Four cables run through the middle of a hollow gear reducer in a robot's arm. They need a fixed guard that also keeps the reducer's grease in.

Datum: the gear-side face of the housing wall, with distances counted into the reducer.
- Wall: 38 mm thick, with a 45 mm H7 bore. The guard is fixed here and nowhere else.
- The reducer's input gear turns round the guard from 15 to 126 mm, at up to 860 rpm, with a 50 mm bore.
- Shaft seal 45 × 62 × 8 mm, from 131 to 139 mm. It turns with the forearm, ±180°, and is pushed on from the far end.
- Cables: two of 9 mm and two of 6 mm, in a bundle about 20 mm across. They twist by ±180°.
- No edge may cut them.
- 200 a year.

The seal wants a 45 mm surface and the gear leaves a 50 mm bore, so a 45 mm tube runs clear by 2.5 mm all round. A 3 mm wall leaves a 39 mm bore, nearly twice the bundle, and the cables can twist freely.

The tube is held at one end only. Its seat is 45.06 mm and fills the whole 38 mm wall, which keeps the long free end straight and closes the joint to grease. A 53 mm collar, 4 mm thick, stops it at the wall's face and so sets its depth.

It reaches 143 mm into the reducer, 4 mm past the seal. The last 5 mm taper to 41.4 mm, so the lip opens on a cone and then runs on the full diameter.

I turn it from drawn C45 tube and grind the press seat and the seal's land. Both mouths are chamfered for the cables.

CAD program (build123d, mm):

```python
"""Roll cable tube."""

import math
from typing import NamedTuple
from build123d import *

def polar(r, angle):
    return r * math.cos(math.radians(angle)), r * math.sin(math.radians(angle))


def clusters(r, spread, middles=(30, 150, 270)):
    """Groups of holes on a circle, one about each of the middle angles."""
    return [polar(r, middle + a) for middle in middles for a in spread]


class Reducer(NamedTuple):
    """A two-stage cycloidal unit. z = 0 is the face of the case's flange that is bolted down; the carrier looks along +z."""
    bought: str
    ratio: int
    flange_d: float
    flange_t: float
    body_d: float
    back: float
    top: float
    out: float
    carrier_d: float
    case_screw: int
    case_bolts: list
    carrier_bolts: dict
    crank_r: float
    sun_d: float
    centre_d: float
    case_dowel: tuple  # diameter, radius, angle
    carrier_dowel: tuple
    kg: float
    tube: float = 0


PRESS = 0.06
POINT = 0.3  # a 118 degree drill's point, in diameters
ROLL_UNIT = Reducer("hollow cycloidal reducer 1500 N m 55:1 with centre gear and main bearings", 55, 298, 97, 200, 5, 97, 110, 240, 12,
                    clusters(135, (-14, 14), (0, 90, 180, 270)), {10: [polar(102, a) for a in (20, 42, 110, 160, 180, 200, 252, 300, 350)]}, 64, 80, 76, (10, 135, 135), (10, 102, 135), 28, 45)
ROLL_UNIT_X = -300
ROLL_RING_X = (-198, -128)
ROLL_CAVITY_X = -166
TUBE_COLLAR, TUBE_T, TUBE_LEAD_IN = 4, {90: 5, 45: 3}, {90: (2.5, 7), 45: (1.8, 5)}  # lead-ins for the seals, ISO 6194: off the radius, and long


def outline(corners):
    """A closed sketch through (u, v) corners; a third number rounds that corner."""
    if sum(a[0] * b[1] - a[1] * b[0] for a, b in zip(corners, [*corners[1:], corners[0]])) < 0:
        corners = corners[::-1]
    with BuildSketch() as sketch:
        Polygon(*[c[:2] for c in corners], align=None)
        for u, v, radius in (c for c in corners if len(c) > 2):
            fillet(sketch.vertices().sort_by_distance((u, v, 0))[0], radius)
    return sketch.sketch


def lathed(profile, plane=Plane.XY):
    """A half section of (radius, z) corners, revolved about the plane's axis."""
    with BuildPart() as part:
        revolve(Plane.XZ * outline(profile), axis=Axis.Z)
    return part.part.moved(plane.location)


def broken(profile, size, *corners):
    """The profile with a chamfer of that size at each of the numbered corners."""
    result = []
    for k, here in enumerate(profile):
        if k not in corners:
            result.append(here)
            continue
        for other in (profile[k - 1], profile[(k + 1) % len(profile)]):
            share = size / math.dist(here[:2], other[:2])
            result.append((here[0] + (other[0] - here[0]) * share, here[1] + (other[1] - here[1]) * share))
    return result


def hole_cutters(*patterns):
    """The room that each hole takes. Threads are plain, at the major diameter."""
    cutters = []
    for h in patterns:
        r, profile = h.d / 2, [(0, 0), (h.d / 2, 0), (h.d / 2, -h.depth)]
        if "tapped" in h.kind:
            core = r - h.pitch / 2
            profile[2:] = [(r, -h.tapped), (core, -h.tapped), (core, -h.drilled), (0, -h.drilled - 2 * POINT * core)]
        elif h.kind == "reamed":
            profile += [(r - 0.1, -h.depth), (r - 0.1, -h.depth - 0.5), (0, -h.depth - 0.5 - POINT * (h.d - 0.2))]
        else:
            profile += [(0, -h.depth)]
        cutter = lathed(profile)
        cutters += [cutter.moved(h.plane.location * Pos(u, v)) for u, v in h.at]
    return cutters


def make_turned(profile, *holes):
    with BuildPart() as piece:
        revolve(Plane.XZ * outline(profile), axis=Axis.Z)
        for pattern in holes:
            add(hole_cutters(pattern), mode=Mode.SUBTRACT)
    return piece.part


def tube_profile(d, seat, reach):
    """A cable guard: pressed in over the seat's length from z = 0, with a collar under it, and reaching down through the reducer."""
    bore, r, (off, cone) = d / 2 - TUBE_T[d], d / 2, TUBE_LEAD_IN[d]
    return broken([(bore, -reach), (r - off, -reach), (r, cone - reach), (r, -TUBE_COLLAR), (r + 4, -TUBE_COLLAR), (r + 4, 0), (r + PRESS / 2, 0), (r + PRESS / 2, seat), (bore, seat)], 0.8, 0, 7, 8)


ROLL_TUBE = tube_profile(ROLL_UNIT.tube, ROLL_RING_X[1] - ROLL_CAVITY_X, ROLL_CAVITY_X - ROLL_UNIT_X + ROLL_UNIT.back + 4)

result = make_turned(ROLL_TUBE)
```
